- One of four members that lie across the tub of a wheeled robot and tie its frame together. All sizes run along the member from its middle.
- It rests on the top edges of two steel side plates, each 4 mm thick, inner faces at ±216.
- Its ends meet the inner faces of two long rails at ±346.
- An equipment tray is screwed to the top of two of the four with M5 at ±290; there is no access from below.
- Two of them also carry the arm's legs, 30 mm square, at ±81. When the arm's brake snaps in, the worst for a member is an arm that points about 25° off straight ahead: one leg then pushes down with 1.12 kN and the other with 0.31 kN.
- It goes through a hot coating oven with the finished frame.
- Needed: 160 a year.

This is a short beam with a load near each side of its middle. Between supports 436 mm apart, the legs bend it with about 119 N m. A 30 x 30 x 2 square tube in S235 has a section modulus of about 1.9 cm³, so it sees 63 MPa, and yields at 235. It is also as wide as the legs that are welded to it.

It is stock tube sawn to 692 mm, the distance between the rails. Two 7 mm holes in the top wall at ±290 take M5 rivet nuts, since a 2 mm wall is too thin for a useful thread and a nut can't be held inside.

All four tubes get the same holes, though only two carry the tray. That keeps one piece for the saw and the drill jig, and lets hot air out of each closed tube in the oven.

CAD program (build123d, mm):

```python
"""Cross tube."""

from collections import namedtuple
from functools import cache
from build123d import *

TUBE, TUBE_WALL, TUBE_R, BAR_T = 30, 2, 3, 4
TRAY_NUT_Y = 290
SKIN = 2
HALF = 352
RAIL_Y = HALF - SKIN - BAR_T
PITCH = {3: 0.5, 4: 0.7, 5: 0.8, 6: 1, 8: 1.25, 10: 1.5}
UP = (Align.CENTER, Align.CENTER, Align.MIN)
Holes = namedtuple("Holes", "places d depth kind mouth", defaults=("drill", 0))


def rod(d, z0, z1, mode=Mode.ADD):
    with Locations((0, 0, min(z0, z1))):
        Cylinder(d / 2, abs(z1 - z0), align=UP, mode=mode)


def drill(*groups):
    for holes in groups:
        with Locations(*holes.places):
            rod(holes.d, 0.5 * (holes.kind != "blind"), -holes.depth, Mode.SUBTRACT)
            if holes.kind == "dowel":  # the drill goes 0.5 deeper than the reamer, and leaves its point
                pilot = holes.d - 0.2
                rod(pilot, 0, -holes.depth - 0.5, Mode.SUBTRACT)
                with Locations(Pos(0, 0, -holes.depth - 0.5) * Rot(180, 0, 0)):
                    Cone(pilot / 2, 0, 0.3 * pilot, align=UP, mode=Mode.SUBTRACT)
            if holes.kind == "blind":  # the tapping drill goes three pitches deeper
                rod(holes.d - PITCH[holes.d], 0, -holes.depth - 3 * PITCH[holes.d], Mode.SUBTRACT)
            if holes.mouth:
                with Locations((0, 0, (holes.d - holes.mouth) / 2)):
                    Cone(holes.d / 2, holes.mouth / 2 + 0.3, (holes.mouth - holes.d) / 2 + 0.3, align=UP, mode=Mode.SUBTRACT)


def square_tube(length, *holes):
    with BuildPart() as tube:
        with BuildSketch(Plane.XZ):
            RectangleRounded(TUBE, TUBE, TUBE_R)
            RectangleRounded(TUBE - 2 * TUBE_WALL, TUBE - 2 * TUBE_WALL, TUBE_R - TUBE_WALL, mode=Mode.SUBTRACT)
        extrude(amount=length / 2, both=True)
        drill(*holes)
    return tube.part


def along(ys, z=0):
    return [Pos(0, y, z) for y in ys]


CROSS_HOLES = Holes(along((-TRAY_NUT_Y, TRAY_NUT_Y), TUBE / 2), 7, TUBE_WALL + 0.5)  # for rivet nuts; they vent the tube too


@cache
def make_cross_tube():
    return square_tube(2 * RAIL_Y, CROSS_HOLES)


result = make_cross_tube()
```
